A 27 inch portrait screen on a public robot needs an edge trim across its top and its bottom. Datum: the screen's centre and the front plane of its frame; depths are rearward.

The screen's sheet-metal back ends in a flange whose outer face is 307.5 mm above and below the centre, from depth 3.5 to 15. It has M3 nuts at mid-width and 130 mm either side, at depth 8. The cover glass is 2 mm thick with its face at depth 1.2; its edge is 306.4 mm from the centre, and the picture ends at 299. Side trims of the same depth meet these at the corners, where the frame is 365 mm wide. Stay within 315 mm of the centre.

Visitors lean on the top one: 150 N straight down at the middle. No sharp edges. 3,000 a year.

A constant section with three holes is an extrusion: 6063-T6, sawn at 45° at both ends to meet the side trims, then powder-coated.

The section is an L, 15 mm deep. Its wall is 2.5 mm thick and lies flat on the sheet flange, so a leaning visitor's 150 N goes straight into the screen's back and the rail hardly bends. The wall also has to take countersunk M3 heads, so that nothing stands out where hands rest. The countersink is 1.7 mm deep and leaves 0.8 mm under it.

The lip in front is 1.2 mm thick and reaches 5 mm inward, to 305 mm from the centre. It covers the glass edge by 1.4 mm and stays 6 mm off the picture. The outer corners are rounded to 0.6 mm. The length is 365 mm over the mitres as sawn, and 363.8 mm once their tips are rounded.

Two more places would be sharp if left plain: the lip's front edge, which stands 1.2 mm proud of the glass, and the mitres' outer tips, which make the frame's corners. The lip's edge gets 0.5 mm in the die, and each corner of the frame gets a single 2 mm round, half of it on this rail's tip and half on the side trim's, ground before coating. A 2 mm radius on each 45° tip by itself would eat through the wall and leave a notch at the joint. At the joint the round lies 0.59 mm in from the outer face and takes away nearly all of the extruded 0.6 mm rounds, so these are ground anew along its front and rear rims. The side trim's designer is asked for the other half of each corner, with the same 0.6 mm rims, and for 0.5 mm on that trim's lip, so that the two meet flush.

The part in FreeCAD (millimetres):

```python
"""Short rail. It lies along z, with its mid-length at 0; x runs inward from its outer face, which is 310 mm from the screen's centre, and y rearward from the frame's front plane."""

import math

import FreeCAD as App
import Part
from FreeCAD import Vector

CLEAR, SUNK_D = {3: 3.4, 4: 4.5, 5: 5.5, 6: 6.6}, 6.8
SCREEN_W = 365
SCREEN_T = 15
RAIL_WALL, RAIL_LIP, RAIL_LIP_T, EDGE_SCREW_Y = 2.5, 5, 1.2, 8
RAIL_EDGE_R, RAIL_LIP_R, FRAME_CORNER_R = 0.6, 0.5, 2  # outer edges, the lip's front edge, and the frame's corners as seen from the front
SHORT_SCREWS = (-130, 0, 130)

# The outer edges are rounded later, together with the rims of the frame's corners.
RAIL_SECTION = [(0, 0), (RAIL_LIP, 0), (RAIL_LIP, RAIL_LIP_T), (RAIL_WALL, RAIL_LIP_T), (RAIL_WALL, SCREEN_T), (0, SCREEN_T)]
length = SCREEN_W
screws = SHORT_SCREWS

points = [Vector(x, y, -length / 2) for x, y in RAIL_SECTION]
part = Part.Face(Part.makePolygon(points + points[:1])).extrude(Vector(0, 0, length))
lip_edge = [e for e in part.Edges if e.CenterOfMass.distanceToPoint(Vector(RAIL_LIP, 0, 0)) < 0.001]
part = part.makeFillet(RAIL_LIP_R, lip_edge)


def corner_point(angle, end):
    """A point on the frame's corner round, at an angle from the outer face; end is 1 at the top and -1 at the bottom."""
    a = math.radians(angle)
    x = FRAME_CORNER_R * (1 - math.cos(a))
    z = length / 2 - FRAME_CORNER_R * (1 - math.sin(a))
    return Vector(x, -1, end * z)


# the mitre halves each corner's round; the side trim has the other half
bottom = [corner_point(angle, -1) for angle in (0, 22.5, 45)]
top = [corner_point(angle, 1) for angle in (0, 22.5, 45)]
inner_bottom = Vector(10, -1, 10 - length / 2)
inner_top = Vector(10, -1, length / 2 - 10)
outline = Part.Wire([
    Part.LineSegment(bottom[0], top[0]).toShape(),
    Part.Arc(*top).toShape(),
    Part.LineSegment(top[2], inner_top).toShape(),
    Part.LineSegment(inner_top, inner_bottom).toShape(),
    Part.LineSegment(inner_bottom, bottom[2]).toShape(),
    Part.Arc(*reversed(bottom)).toShape(),
])
part = part.common(Part.Face(outline).extrude(Vector(0, SCREEN_T + 2, 0))).removeSplitter()

outer_edges = [e for e in part.Edges if e.BoundBox.XMax < 1 and e.BoundBox.YLength < 0.1]
part = part.makeFillet(RAIL_EDGE_R, outer_edges)

inward = Vector(1, 0, 0)
hole_r, sunk_r = CLEAR[3] / 2, SUNK_D / 2
for z in screws:
    place = Vector(0, EDGE_SCREW_Y, z)
    hole = Part.makeCylinder(hole_r, RAIL_WALL + 1, place, inward)
    sink = Part.makeCone(sunk_r, hole_r, sunk_r - hole_r, place, inward)  # 90 degrees
    part = part.cut(hole.fuse(sink))

result = part.removeSplitter()
Part.show(result)
```
